In the release latch of a deep-sea lander, a cam holds each of two hinged levers shut, and this roller passes the thrust from cam to lever so that a small motor can turn the cam. It runs on a 5.9 mm axle parallel to the lever's tail, in two flanged acetal bushes (6 x 8 x 8 mm, flange 12 x 1 mm), between fork faces 43.5 and 112.5 mm below the lever's pivot. With the lever shut, the cam's edge stands 17.5 mm from the axle's centre and touches from 50 to 57 mm below the pivot, with up to 600 N in a crane snatch. As the lever swings open by 35°, the contact runs down to about 107 mm. It works flooded with sea water and greased, after a month at rest. Twelve a year.

The contact travels from 50 to 107 mm below the pivot, so the roller has to be long: 66 mm, which with two 1 mm flanges leaves 1 mm of end play in the 69 mm fork. The cam's distance sets the diameter at 35 mm. That size also keeps the drag low, as friction at the 3 mm axle radius acts at the rim with only 3/17.5 of its force.

I turn it from 316 bright bar, which stands a month in the sea without a coating that the cam would wear off. An 8 mm bore goes right through, drilled from both ends and reamed for the bushes. When shut, the load sits near the upper end, so that bush takes about 550 N on 5.9 x 7 mm, or 13 MPa, which acetal bears at rest. Chamfers of 0.5 mm lead the bushes in and take the sharp edge off the rim.

CAD program (FreeCAD, mm):

```python
"""Roller."""

import FreeCAD as App
import Part
from FreeCAD import Vector

ROLLER_D = 35
ROLLER_BORE = 8
ROLLER_L = 66

roller = Part.makeCylinder(ROLLER_D / 2, ROLLER_L)
roller = roller.cut(Part.makeCylinder(ROLLER_BORE / 2, ROLLER_L + 2, Vector(0, 0, -1)))

# The circular edges of the body and the bore, at both ends
rims = [e for e in roller.Edges if isinstance(e.Curve, Part.Circle)]
roller = roller.makeChamfer(0.5, rims)

result = roller
Part.show(result)
```
